Stretch film turns an upright roller in a wrapping machine. This part closes the roller's lower end and carries it in a ball bearing.

Measured from the end face of the roller's tube, positive into the tube:
- Tube: aluminium 6061-T6, 50 outside, bored 41.00 to a depth of 27. The joint must hold without play for the roller's life.
- Bearing 6004 (20 x 42 x 12; inner ring 27 outside): it lies from -7 to -19, in a fixed housing 70 across whose face is at -7.
- The roller may touch neither the housing nor the bearing's outer ring.
- Load: the film presses on the middle of the roller with up to 130 N, so 65 N reach this end. The roller turns at about 180 rpm.
- Dry indoor air with dust; 200 a year.

At 65 N strength decides nothing here; the fits do. I turn the journal from free-cutting steel, since it is pressed and not welded, and zinc-plate it.

The plug is 25 mm long and 41.08 mm across. Its 0.08 mm of interference presses on the bore with about 24 N/mm² and stretches the tube's 4.5 mm wall with about 120 N/mm², about half of what 6061-T6 bears. No screw or glue is needed. The bore is 2 mm deeper than the plug, so the collar always seats first.

The collar is 3 mm thick and 50 mm across, flush with the tube. A neck of 26 mm follows for 4 mm. It stops the inner ring, but is smaller than that ring's 27 mm and so stays away from the outer one. Its length keeps the collar 4 mm off the housing.

The last 12 mm is the bearing's seat, 20.01 mm for a light press fit. Both ends have a 1 mm chamfer to lead them in.

The part in CadQuery (millimetres):

```python
"""Lower journal. z = 0 is the plug's inner end, 25 mm inside the tube, and z runs out of the tube."""

import cadquery as cq

PRESS = 0.08
SHAFT_FIT = 0.01
B6004 = (20, 42, 12, 27)
ROLLER_D = 50
ROLLER_BORE = 41
PLUG_LONG = 25
JOURNAL_NECK = 4
JOURNAL_COLLAR = 3

edge = 1  # the lead-in on both ends

journal = (
    cq.Workplane("XY")
    .circle((ROLLER_BORE + PRESS) / 2)
    .extrude(PLUG_LONG)
    .faces(">Z")
    .workplane()
    .circle(ROLLER_D / 2)
    .extrude(JOURNAL_COLLAR)
    .faces(">Z")
    .workplane()
    .circle(26 / 2)
    .extrude(JOURNAL_NECK)
    .faces(">Z")
    .workplane()
    .circle((B6004[0] + SHAFT_FIT) / 2)
    .extrude(B6004[2])
    .faces("<Z or >Z")
    .edges()
    .chamfer(edge)
)

result = journal
```
